A rinse-water tank hangs beside a sprayer's frame on a thin tray. Two of these parts, 235 mm apart, carry the tray out from a level rail.

Measured outward from the rail's inner edge:
- The rail's top face runs from 0 to 40 mm.
- The tray lies level, 8 mm above the rail's top, and runs from 2 to 230 mm.
- The tank's weight acts at about 140 mm. Full, it weighs 42 kg. Along the rail its centre lies between the two parts, about 47 mm from one of them, which bears four fifths of it, 34 kg; allow for bumps of 3 g.
- Outdoors, wet; hands reach around it when the tank is filled.
- 300 a year.

The 8 mm between rail and tray suggests a flat bracket: one plate that lies on the rail and reaches out under the tray. I make it 200 mm long and 40 wide, laser cut from 8 mm S355 and welded over the rail's full width.

At the rail's outer edge the load on the part nearer the tank's centre is 34 × 9.81 × 3 = 1000 N on a 100 mm lever, or 100 N m. The section modulus is 40 × 8² / 6 = 427 mm³, which gives 234 MPa even without help from the tray; S355 yields at 355.

The plate stops 30 mm short of the tray's edge, so no end sticks out. The outer corners have a 10 mm radius for hands, and those on the rail 4 mm.

The part in CadQuery (millimetres):

```python
"""Shelf."""

import cadquery as cq

SHELF = (200, 40, 8)

length, w, t = SHELF

result = (
    cq.Workplane("XY")
    .box(length, w, t, centered=(False, True, False))
    .edges("|Z and <X")
    .fillet(4)
    .edges("|Z and >X")
    .fillet(10)
)
```
